Film rolls slide onto a 74 mm winding shaft and are gripped from inside their cores, which have a 76.2 mm bore. Please design the strip that does the gripping. Each shaft has three, and we need 36 a year.

Radii are from the shaft's axis. Each strip lies in a T-slot 275 mm long, closed at both ends: 20 mm wide from radius 22 to 32, then 12 mm wide out to the surface. A flat air tube lies on the slot's floor. It is 3 mm thick when empty and 6 mm when it presses the strip on the core. At 6 bar it pushes over 17 x 245 mm, so with 2.5 kN.

The strip must drop below the shaft's surface when the air is let out, and must not fall out when no roll is on. Film tension of 100 N on a 400 mm roll gives 20 N m to hold. A full roll weighs 50 kg.

A constant T-section does the job with a return spring over each shoulder, so the strip is sawn from drawn 6063 section and needs no milling. The section is drawn to order; a year's need is only 36 x 0.274 = 10 m, so one batch lasts for years.

- **Height:** 10.1 mm. On the swollen tube the crown stands at radius 38.1 and meets the core. On the empty tube it has room to drop 3 mm to 35.1, inside the shaft's 37.
- **Return:** a wavy spring of hard stainless strip between each shoulder and its lip draws the strip in when the air is let out. The shaft lies level, so without springs a strip on the underside hangs on the slot's lips with its crown at 38.1 + 1.5 = 39.6 mm, 2.6 mm proud of the shaft, and catches the next core. Each spring is 3.5 x 0.3 mm and 260 mm long, with four waves 6 mm high, and is slid into the slot with the strip; a year takes 72. In the 4.5 mm gap over the shoulders of a lowered strip, the pair still pushes with about 10 N, against the strip's weight of 1 N.
- **Crown:** rounded to the core's own radius, so it bears across its full 11.6 mm.
- **Shoulders:** the foot is 19.6 mm wide and 2.5 mm thick, and cannot pass the 12 mm mouth. With the crown on the core, the shoulders are still 1.5 mm below the slot's lips. The air therefore presses on the core and not on the lips, but for the 30 N or so that squeezes the springs to that gap.
- **Play:** 0.2 mm on each side and 0.3 mm at each end let it slide freely.
- **Grip:** 20 N m / 38.1 mm / 3 = 175 N along each strip, against 2.5 kN of pressure. Friction of 0.07 is enough.

The model, in build123d:

```python
"""Grip strip. A wavy return spring lies on each shoulder, under the slot's lip."""

from build123d import *

SHAFT_D = 74
CORE_BORE = 76.2
SHAFT_0 = 125
STRIP_1 = 400
BLADDER_R = (22, 28)
STRIP_RESERVE = 1.5  # how much further a strip could go, so that it bears on the core
X = Vector(1, 0, 0)
Y = Vector(0, 1, 0)
CENTRE = [(0, 0)]


def discs(spots, d):
    with BuildSketch(mode=Mode.PRIVATE) as sketch:
        with Locations(*spots):
            Circle(d / 2)
    return sketch.sketch


def outline(corners):
    """A polygon through (u, v), or (u, v, radius) where the corner is round."""
    points = [corner[:2] for corner in corners]
    if sum(a[0] * b[1] - a[1] * b[0] for a, b in zip(points, points[1:] + points[:1])) < 0:
        points.reverse()
    with BuildSketch(mode=Mode.PRIVATE) as sketch:
        Polygon(*points, align=None)
        for u, v, radius in (corner for corner in corners if len(corner) == 3):
            fillet(sketch.vertices().sort_by_distance((u, v, 0))[0], radius)
    return sketch.sketch


def across(axis):
    return Plane.YZ if axis == X else Plane.XZ if axis == Y else Plane.XY


def prism(axis, sketch, start, end, mode=Mode.ADD):
    """Extrudes a sketch along an axis."""
    extrude(sketch.moved(Pos(axis * min(start, end)) * across(axis).location), abs(end - start), dir=axis, mode=mode)


def strip_section(play, low, reserve=0):
    """A T whose shoulders stay under the lips of its slot."""
    shoulder = SHAFT_D / 2 - 5 - reserve
    half = [(10 - play, low), (10 - play, shoulder), (6 - play, shoulder), (6 - play, CORE_BORE / 2 + 1)]
    return outline(half + [(-u, v) for u, v in half[::-1]])


with BuildPart() as strip:
    prism(Y, strip_section(0.2, BLADDER_R[1], STRIP_RESERVE) & discs(CENTRE, CORE_BORE), SHAFT_0 + 0.3, STRIP_1 - 0.3)

result = strip.part
```
